- Base of a work-table slide: holds two guide rails and a belt drive. Two a machine, 120 a year.
- Datum: front end, centreline, rail seat. Sizes in mm.
- Rails: 15 wide, 480 long, at ±30, centred at 282, M3 every 40. They must lie parallel.
- Deck: 6 below the seat. M4 screws at 88, 298 and 508, ±61.5. Two 6 mm dowels at 498 and 578, on the centreline, place the bed.
- Motor below, at 539: pilot 38.1, four M5 on a 47.14 square.
- Idler: M4 at 55 and 64. Its jack: M3 at 90, ±5.5. Sensor: M3 at 527 and 545, −33, its lead passing down between.
- Stop bars: M4 at 38 and 526, ±42.25, standing 2.5 above the seat; 1.2 kN in an overrun.
- End plates: M4 at ±52, 4 above the seat.
- The moving saddle passes 16 above the seat and overhangs both sides.
- Room: 615 long, 145 wide.

The section is the same from end to end, and milling it from solid would turn more than half the bar into chips. At about 71 m a year an extrusion die is worth having. The bar is 6063, sawn to 594 mm, which leaves 11.5 mm of metal behind the rear dowel slot.

The floor is extruded 1 mm high. One milling setup then cuts both rail seats and two shoulders, 2.5 mm high at ±37.5, for the rails to lie against. That makes them parallel without a gauge.

Beside the shoulders stand ledges 10 mm wide and 8.5 high. They give the end plates' M4 threads 3 mm of metal each side. Outside them a 9 mm trough takes the deck screws' heads. The outer walls end at 14.5, 1.5 below the saddle.

One dowel has a round hole and the other a slot. The deck screws pass 4.8 mm holes, so only the dowels decide position.

CAD program (CadQuery, mm):

```python
"""Y bed. Its front end lies on x = 22, so every x here is 22 more than in the brief; z = 0 is the rail seat."""

import cadquery as cq

GANTRY_Y = 560
POST_RIB = 40
TIE_YS = (GANTRY_Y - POST_RIB, GANTRY_Y + POST_RIB)
FLOOR_T = 6
LEDGE_Y, LEDGE_H = 47, 8.5
RAIL_Y = 30
RAIL_W = 15
RAIL_PITCH = 40
BLOCK_H = 16
DATUM_Y, DATUM_H = RAIL_Y + RAIL_W / 2, 2.5  # the milled shoulders that the rails lie against
BUMPER_L = 12
STOP_GAP = 1
STOP_BAR_T = 12
STOP_BAR_SCREW_Y = 42.25
SADDLE_L = 110
IDLER_SCREWS = (20, 29)
JACK_BLOCK_X = 55
JACK_BLOCK_PITCH = 11
SENSOR_Y = -33
SENSOR_BEYOND = 29
SENSOR_PITCH = 18
Y_W = 138
Y_ENDS = (22, 616)
Y_CAP_LOW = (52, 10)
Y_TRAVEL = (134, 474)
Y_IDLER, Y_MOTOR, Y_RAIL_L = 57, 561, 480
Y_SCREWS = [(x, y) for x in (110, 320, 530) for y in (-61.5, 61.5)]
DOWEL_LOOSE = 6.02
SLOT_PLAY = 1.5


def pair(v):
    return (-v, v)


def grid(dx, dy, x=0, y=0):
    """The four corners of a rectangle."""
    return [(x + i, y + j) for i in pair(dx / 2) for j in pair(dy / 2)]


def mirrored(half):
    """The corners of a section that is symmetric about u = 0."""
    return half + [(-u, v) for u, v in half[::-1]]


STEPPER_NEMA_P = 47.14  # pitch of the four screw holes
STEPPER_NEMA_PILOT = 38.1  # centring boss's diameter


def rail_holes(length, middle=0, pitch=RAIL_PITCH):
    count = int((length - 12) // pitch) + 1
    return [middle + (k - (count - 1) / 2) * pitch for k in range(count)]


def motor_holes(x=0, y=0):
    return grid(STEPPER_NEMA_P, STEPPER_NEMA_P, x, y)  # NEMA 23


def sensor_holes(x):
    return [(x + dx, SENSOR_Y) for dx in pair(SENSOR_PITCH / 2)]


def beyond(ends, half):
    """The middles of two stops that stand just beyond a saddle's ends at the ends of its travel."""
    return ends[0] - STOP_GAP - half, ends[1] + STOP_GAP + half


def belt_ends(travel):
    return travel[0] - SADDLE_L / 2, travel[1] + SADDLE_L / 2


Y_STOPS = beyond(belt_ends(Y_TRAVEL), BUMPER_L + STOP_BAR_T / 2)
JACK_BLOCK_HOLES = [(JACK_BLOCK_X, y) for y in pair(JACK_BLOCK_PITCH / 2)]


def stop_bar_holes(xs):
    return [(x, y) for x in xs for y in pair(STOP_BAR_SCREW_Y)]


def y_bed_section():
    w, wall = Y_W / 2, BLOCK_H - 1.5
    return mirrored([(w, -FLOOR_T), (w, wall), (w - 3, wall), (w - 3, 0), (LEDGE_Y + 10, 0),
                     (LEDGE_Y + 10, LEDGE_H), (LEDGE_Y, LEDGE_H), (LEDGE_Y, DATUM_H),
                     (DATUM_Y, DATUM_H), (DATUM_Y, 0)])


# The milled datum shoulders stay sharp
bed = (
    cq.Workplane("YZ", origin=(Y_ENDS[0], 0, 0))
    .polyline(y_bed_section())
    .close()
    .extrude(Y_ENDS[1] - Y_ENDS[0])
    .edges("|X")
    .filter(lambda e: abs(e.Center().y) > LEDGE_Y - 1)
    .fillet(0.5)
)

sensor = belt_ends(Y_TRAVEL)[1] + SENSOR_BEYOND
bed = (
    bed.copyWorkplane(cq.Workplane("XY", origin=(0, 0, DATUM_H)))
    .pushPoints([(x, y) for x in rail_holes(Y_RAIL_L, sum(Y_TRAVEL) / 2) for y in pair(RAIL_Y)])
    .hole(3)
    # Seats for motor and sensor
    .pushPoints([(Y_MOTOR, 0)])
    .hole(STEPPER_NEMA_PILOT + 0.1)
    .pushPoints(motor_holes(Y_MOTOR))
    .hole(5)
    .pushPoints(sensor_holes(sensor))
    .hole(3)
    .pushPoints([(sensor, SENSOR_Y)])
    .hole(6.5)
    # Idler, jack block and stop bars
    .pushPoints([(Y_IDLER + x, 0) for x in IDLER_SCREWS])
    .hole(4)
    .pushPoints([(Y_IDLER + x, y) for x, y in JACK_BLOCK_HOLES])
    .hole(3)
    .pushPoints(stop_bar_holes(Y_STOPS))
    .hole(4)
    .pushPoints(Y_SCREWS)
    .hole(4.8)  # wide, so that the dowels alone place it
    .pushPoints([(TIE_YS[0], 0)])
    .hole(DOWEL_LOOSE)
    .pushPoints([(TIE_YS[1], 0)])
    .slot2D(DOWEL_LOOSE + 2 * SLOT_PLAY, DOWEL_LOOSE)
    .cutThruAll()
)

# Tapped holes for the end caps
for x, depth in zip(Y_ENDS, (12, -12)):
    bed = bed.cut(
        cq.Workplane("YZ", origin=(x, 0, 0))
        .pushPoints([(y, Y_CAP_LOW[1] - FLOOR_T) for y in pair(Y_CAP_LOW[0])])
        .circle(4 / 2)
        .extrude(depth)
    )

result = bed
```
